A spray gun carries its paint in a cup on top, leaning back 30° from upright. It must hold 600 ml with room to spare, drain well and be light. Keep it under 157 mm long, so that the gun fits its height limit.

Heights are from the cup's lower end, along its axis.
- A threaded brass fitting is built into the neck for good. Its knurled shank is 19 mm in diameter and reaches 10.7 mm up, with a groove 17.4 mm in diameter from 7.7 to 9 mm.
- The lid screws on outside the mouth. It is 99 mm inside, with a thread ridge 0.9 mm high at 4 mm pitch. Its lip, tapering from 90.7 to 92.8 mm over 4 mm, wedges into the mouth to seal.

The rim may be knocked sideways with 100 N. Solvent-borne and waterborne paints, thinner after every job. We make 20,000 a year.

Nylon (PA6) resists paint solvents and survives knocks. It is injection-moulded round the brass fitting: the plastic grips the knurl against turning and fills the groove against pulling out.

The wall is an even 2 mm or so. The inside widens all the way up, so the core draws out of the mouth; the lid's thread and the flange under it are formed by slides.

The floor is a 45° funnel. With the cup leaning 30°, its low side still falls 15° towards the outlet. Above it the cup is nearly straight, 86.5 to 89.5 mm inside, and ends in a 92 mm mouth at 156.5 mm. That gives 746 ml to the brim upright, but 600 ml reaches the lid when the cup leans.

The neck is the weak place. It is 26 mm outside and about 21 mm inside just above the fitting, and 100 N at the rim bends it to about 14 MPa.

CAD program (FreeCAD, mm):

```python
"""Cup."""

import math

import FreeCAD as App
import Part
from FreeCAD import Vector

ADAPTOR_HEX = 5.3
ADAPTOR_D = 19
ADAPTOR_L = 16
ADAPTOR_GROOVE = (17.4, 13, 1.3)
WALL = 2
NECK, CONE_TOP, BAND, RIM = (25, 26, 16), (90.5, 48.5), (93.5, 139), (96.6, 156.5)  # diameters and heights from the neck's end
CUP_COLLAR_D, FLANGE_T = 101, 2
LID_PITCH = 4
LID_THREAD = 0.9
MOUTH = RIM[0] - 2 * WALL - 0.6


def turned(*corners):
    """A solid of revolution about z through corners (diameter, z), or (diameter, z, radius) where they are round."""
    points = [Vector(d / 2, 0, z) for d, z, *_ in corners]
    edges, last = [], points[0]
    for i, corner in enumerate(corners[1:], 1):
        p = points[i]
        if len(corner) == 2:
            edges.append(Part.LineSegment(last, p).toShape())
            last = p
            continue
        r = corner[2]
        u = (points[i - 1] - p).normalize()
        v = (points[i + 1] - p).normalize()
        half = u.getAngle(v) / 2
        start, end = p + u * (r / math.tan(half)), p + v * (r / math.tan(half))
        middle = p + (u + v).normalize() * (r / math.sin(half) - r)
        edges.append(Part.LineSegment(last, start).toShape())
        edges.append(Part.Arc(start, middle, end).toShape())
        last = end
    edges.append(Part.LineSegment(last, points[0]).toShape())
    section = Part.Face(Part.Wire(edges))
    return section.revolve(Vector(0, 0, 0), Vector(0, 0, 1), 360)


def groove(d, root, z, width):
    """Corners of a groove from z upward in a shaft of diameter d."""
    return [(d, z), (root, z), (root, z + width), (d, z + width)]


def lid_thread(root, high, z, turns):
    """A ridge that winds up from height z on a wall of diameter root."""
    sunk = -0.3
    path = Part.Wire(Part.makeHelix(LID_PITCH, LID_PITCH * turns, root / 2).Edges)
    points = [Vector(root / 2 + r, 0, h) for r, h in ((sunk, -1.2), (high, -0.4), (high, 0.4), (sunk, 1.2))]
    profile = Part.makePolygon(points + points[:1])
    return path.makePipeShell([profile], True, True).translated(Vector(0, 0, z))


def cup_room():
    (neck, wide, high), (d, z), top = NECK, CONE_TOP, ADAPTOR_L - ADAPTOR_HEX
    return turned((0, top), (ADAPTOR_D + 0.6, top), (wide - 2 * WALL - 1, high + 0.5), (d - 2 * WALL, z + 0.8, 3), (BAND[0] - 2 * WALL, BAND[1] + 1),
                  (MOUTH - 0.4, BAND[1] + 4), (MOUTH, RIM[1]), (0, RIM[1]))


neck, wide, high = NECK
body = turned((0, 0), (neck - 1.6, 0), (neck, 0.8), (wide, high, 2), CONE_TOP, (*BAND, 0.8), (CUP_COLLAR_D, BAND[1]),
              (CUP_COLLAR_D, BAND[1] + FLANGE_T), (RIM[0], BAND[1] + FLANGE_T, 0.6), RIM, (0, RIM[1]))
adaptor = turned((0, 0), (ADAPTOR_D, 0), *groove(ADAPTOR_D, *ADAPTOR_GROOVE), (ADAPTOR_D, ADAPTOR_L), (0, ADAPTOR_L))

result = (
    body
    .fuse(lid_thread(RIM[0], LID_THREAD, RIM[1] - 9, 1.5))
    .cut(cup_room())
    .cut(adaptor.translated(Vector(0, 0, -ADAPTOR_HEX)))
)
Part.show(result)
```
